- One of the two plates of a folding arm that presses a roller against a railway axle from below.
- Datum: the elbow axis, where a flanged bush of 10 mm outside diameter is pressed in from the outer face.
- Roller axle: 77 mm from the elbow, held by an M4 countersunk screw from the outer face.
- Index plunger: thread M8 x 0.75, 24 mm from the elbow, made for thin walls. Seen from the elbow, it lies 129.4 degrees from the roller.
- The shaft lies inside that angle. In the worst setting its surface comes within 13.2 mm of the line from elbow to roller, about 28 mm from the roller's axis.
- Load: 75 N at the roller, held by the plunger's pin, plus shocks when the clamp snaps shut.
- Wet and dirty surroundings. The maker needs 50 a year.

Three holes in one plane and a bend in outline only make this a flat plate. It's laser-cut from 4 mm 7075, then drilled, reamed and tapped in a jig, which places the holes better than the laser would. Anodising keeps off the water.

The outline is a round-ended strip 24 mm wide through the three holes. The shaft decides that width: 12 mm on each side of the line leaves 1.2 mm at the closest place. The inside of the bend has a 20 mm fillet.

At the elbow's 10 mm hole, 75 N x 77 mm bends a section with a modulus of 356 mm³, which gives 16 MPa. The strong alloy is there for the shocks, which haven't been measured.

4 mm also takes the M4 countersink, 2.2 mm deep, so the screw head ends flush. The bush's seat has its lead-in on that same face.

CAD program (OpenSCAD, mm):

```openscad
/*
Inner arm plate.

The elbow is its origin, and its outer face lies on z = 0, facing down. The arm hangs from a lever that
turns on a pivot above the shaft; points given as (x, z) are measured from that pivot.
*/

$fn = 96;
eps = 0.01;

function polar(length, angle) = length * [cos(angle), sin(angle)];
function direction(way) = atan2(way.y, way.x);

SHAFT_D = 160;
PIVOT_RISE = 61;  // pivot above the shaft
CENTRE = [0, -SHAFT_D / 2 - PIVOT_RISE];  // the axle's centre line, as (x, z)
LEAD_IN = 0.3;
CLEARANCE = 4.5;  // M4, ISO 273
SUNK_HEAD = 8.96;  // M4, ISO 10642
PLATE_T = 4;
PLATE_W = 24;
BEAM = 75;  // pivot to the lever's shoulder, where its leg starts
BEAM_TILT = 15;
LEG = 93;
LEG_BEND = 49;
ARM_FILLET = 20;
BUSH_D = 10;
ARM = 77;
LATCH_R = 24;
LATCH_STEP = 16;
LATCH_THREAD = 8;
ROLLER_D = 36;
TAIL = polar(BEAM, BEAM_TILT);  // the lever's points as it stands, as (x, z)
SHOULDER = -TAIL;
ELBOW = SHOULDER - polar(LEG, BEAM_TILT + LEG_BEND);
LATCH_ANGLE = BEAM_TILT + LEG_BEND - LATCH_STEP / 2;
REACH = norm(CENTRE - ELBOW);
ARM_ANGLE = direction(CENTRE - ELBOW)
    - acos((pow(REACH, 2) + pow(ARM, 2) - pow((SHAFT_D + ROLLER_D) / 2, 2)) / (2 * REACH * ARM));
ARM_LATCH = [LATCH_R, 0];
ARM_ROLLER = polar(ARM, ARM_ANGLE - LATCH_ANGLE);

module bore(d) {
    translate([0, 0, -eps])
        cylinder(d = d, h = PLATE_T + 2 * eps);
}

module countersink(d) {
    translate([0, 0, -eps])
        cylinder(r1 = d / 2 + eps, r2 = d / 8, h = 3 * d / 8 + eps);
}

// A fitting hole with its lead-in.
module seat(d) {
    bore(d);
    translate([0, 0, -eps])
        cylinder(r1 = d / 2 + LEAD_IN + eps, r2 = d / 2, h = LEAD_IN + eps);
}

// For an ISO 10642 screw.
module screw_hole() {
    bore(CLEARANCE);
    countersink(SUNK_HEAD);
}

// A round-ended strip through three points, filleted inside its bend.
module cranked_strip(points, inside) {
    offset(r = -inside)
        offset(delta = inside)
            for (i = [0, 1])
                hull()
                    for (p = [points[i], points[i + 1]])
                        translate(p)
                            circle(d = PLATE_W);
}

module arm_outline() {
    cranked_strip([ARM_LATCH, [0, 0], ARM_ROLLER], ARM_FILLET);
}

module inner_arm_plate() {
    difference() {
        linear_extrude(PLATE_T)
            arm_outline();
        seat(BUSH_D);
        translate(ARM_LATCH)
            bore(LATCH_THREAD);
        translate(ARM_ROLLER)
            screw_hole();
    }
}

inner_arm_plate();
```
